A sprung drive wheel needs a slide that holds its axle, 400 a year, in an indoor robot. Measured from the axle's centre, two upright 12 mm shafts stand 45 mm ahead and behind, with bushes of 21 × 57 mm that start 21.5 mm below it; springs of 26.5 mm outside and 21.5 mm inside diameter press down at 32.5 mm above. The 16 mm axle has horizontal flats 13 mm apart, is held from below by a loose cap with two M6 screws 30 mm apart, and must come out downward. Rubber rings 20 mm across, their tops 38.5 mm below the axle, end a droop of 14 mm; upward travel ends when a buffer meets the bush tops. The tyre runs 56 mm outboard of the shafts and brings up to 330 N upward and 14 Nm about the axle, and a brake begins 15 mm outboard.

The bushes must be parallel and the axle square to them, so I mill the carriage from 6061 and bore both bush seats in one set-up. It is a saddle between two ears, open downward, 120 mm long and 28 mm wide, which leaves 1 mm to the brake.

A groove 16.1 mm wide takes the axle, and its roof bears on the upper flat. The saddle's underside stops 1.5 mm short of the lower flat, so the cap clamps the axle and not the carriage. The flats take the motor's torque.

Each bush is bonded in against a 3 mm shoulder. At the upper stop the buffer pushes the bush down, and this shoulder carries it. The bush stands 3 mm proud and centres the spring.

Over the axle 26 mm of metal remains. With 165 N at each ear, 165 × 45 / (28 × 26² / 6) = 2.4 MPa. The tyre's offset and the motor's torque each add about as much.

CAD program (OpenSCAD, mm):

```openscad
// Wheel carriage.

$fn = 96;

eps = 0.01;

SIDES = [1, -1];
PITCH = 1;  // M6
LEAD_IN = 0.5;
SKIRT_Z = 29.8;
SKIRT_T = 3.2;
PLATE_Z = SKIRT_Z + SKIRT_T;
PLATE_T = 6;
PLATE_TOP = PLATE_Z + PLATE_T;
WHEEL_D = 165;
AXLE_D = 16;
AXLE_FLATS = 13;
AXLE_Z = WHEEL_D / 2;
CARRIAGE_W = 28;
CARRIAGE_SADDLE = -5;
CARRIAGE_ROOT = 6;
EAR_W = 30;
DROOP = 14;
CAP_PITCH = 30;
CAP_TAP = 16;
SHAFT_PITCH = 90;
SHAFT_WAY = 14;
// LM12LUU
BUSH_D = 21;
BUSH_L = 57;
BUSH_SHOULDER = 3;
BUSH_PROUD = 3;
BUFFER_H = 5;
CARRIAGE_BOTTOM = PLATE_TOP + BUFFER_H + DROOP - AXLE_Z;
CARRIAGE_TOP = CARRIAGE_BOTTOM + BUSH_SHOULDER + BUSH_L - BUSH_PROUD;

// A blind thread that goes up from the origin, drilled three pitches deeper.
module tapped(d, depth, pitch) {
    translate([0, 0, -eps]) {
        cylinder(d = d, h = depth + eps);
        cylinder(d = d - pitch, h = depth + 3 * pitch + eps);
    }
}

// The carriage seen along the axle: a saddle between two ears, open downward.
module carriage_outline() {
    near = (SHAFT_PITCH - EAR_W) / 2;
    far = (SHAFT_PITCH + EAR_W) / 2;
    offset(r = -CARRIAGE_ROOT) offset(delta = CARRIAGE_ROOT)
        polygon([
            [far, CARRIAGE_TOP], [far, CARRIAGE_BOTTOM],
            [near, CARRIAGE_BOTTOM], [near, CARRIAGE_SADDLE],
            [-near, CARRIAGE_SADDLE], [-near, CARRIAGE_BOTTOM],
            [-far, CARRIAGE_BOTTOM], [-far, CARRIAGE_TOP]
        ]);
}

// The way for the shaft, with the bush's seat and its lead-in above.
module bush_bore() {
    translate([0, 0, CARRIAGE_BOTTOM - eps])
        cylinder(d = SHAFT_WAY, h = CARRIAGE_TOP - CARRIAGE_BOTTOM + 2 * eps);
    translate([0, 0, CARRIAGE_TOP - (BUSH_L - BUSH_PROUD)])
        cylinder(d = BUSH_D, h = BUSH_L - BUSH_PROUD + eps);
    translate([0, 0, CARRIAGE_TOP - LEAD_IN])
        cylinder(r1 = BUSH_D / 2, r2 = BUSH_D / 2 + LEAD_IN + eps, h = LEAD_IN + eps);
}

module wheel_carriage() {
    difference() {
        rotate([90, 0, 90])
            linear_extrude(CARRIAGE_W, center = true)
                carriage_outline();

        // seat of the axle
        translate([-CARRIAGE_W / 2 - eps, -(AXLE_D + 0.1) / 2, CARRIAGE_SADDLE - eps])
            cube([CARRIAGE_W + 2 * eps, AXLE_D + 0.1, AXLE_FLATS / 2 - CARRIAGE_SADDLE + eps]);

        for (s = SIDES) {
            translate([0, s * CAP_PITCH / 2, CARRIAGE_SADDLE])
                tapped(6, CAP_TAP, PITCH);
            translate([0, s * SHAFT_PITCH / 2, 0])
                bush_bore();
        }
    }
}

wheel_carriage();
```
